- Fixes a pump motor under the plastic lid of a sealed box, and carries its heat to the lid, which has pool water on top.
- Datum: the motor's axis.
- Motor: flat face with a 13 mm spigot and two M3 holes at ±12.5 mm. It weighs 0.23 kg, and its starting torque is 0.25 N m.
- Lid: 3 mm thick, conducting 0.2 W/m K, with blind holes for 2.9 mm screws on a 34 mm square, and pockets 7.6 mm across and 2 mm deep over the M3 holes. The spigot enters the lid and must rise at least 2 mm above this part; it is 4.5 mm high.
- Room: 24 mm to each side in x, 26 mm in y.
- The motor loses 11 W and runs half the time.
- Dry air inside the box; 100,000 a year.

Heat decides the material. The lid conducts poorly, so the motor's loss has to enter it over a wide area. Aluminium 5052 spreads it well and stamps cleanly, with the outline and all holes in one stroke.

The plate nearly fills the room at 45 × 46 mm. Less the holes and the lid's pockets, 18 cm² touch the lid. The mean 5.5 W then needs 5.5 × 0.003 / (0.2 × 0.0018) = 46 K across the lid.

At 2 mm thick it leaves 2.5 mm of the spigot to centre the motor in the lid. The middle hole is 13.2 mm. Six holes of 3.4 mm take two motor screws and four lid screws, so the motor is clamped metal on metal and no screw has to pass through the lid. At least 3.8 mm of metal is left round each hole, nearly twice the thickness, so the die doesn't distort the edges. The starting torque puts only 0.25 / 0.024 / 4 = 2.6 N on each lid screw.

CAD program (build123d, mm):

```python
"""Motor plate."""

from functools import cache
from build123d import *

MOTOR_BOSS = (13, 4.5)
MOTOR_SCREW_X = 12.5
MOTOR_PLATE, MOTOR_PLATE_T, MOTOR_PLATE_PITCH, MOTOR_PLATE_HOLE = (45, 46, 5), 2, 34, 3.4


def motor_plate_screws():
    """Round a pump's axis."""
    return [(sx * MOTOR_PLATE_PITCH / 2, sy * MOTOR_PLATE_PITCH / 2) for sx in (1, -1) for sy in (1, -1)]


def motor_plate_holes():
    return [(MOTOR_SCREW_X, 0), (-MOTOR_SCREW_X, 0), *motor_plate_screws()]


@cache
def make_motor_plate():
    """The motor is screwed to it, metal on metal, and, bedded in thermal paste, it spreads the motor's heat over the wet lid."""
    with BuildPart() as plate:
        with BuildSketch():
            RectangleRounded(*MOTOR_PLATE)
            Circle(MOTOR_BOSS[0] / 2 + 0.1, mode=Mode.SUBTRACT)
            with Locations(*motor_plate_holes()):
                Circle(MOTOR_PLATE_HOLE / 2, mode=Mode.SUBTRACT)
        extrude(amount=MOTOR_PLATE_T)
    return plate.part


result = make_motor_plate()
```
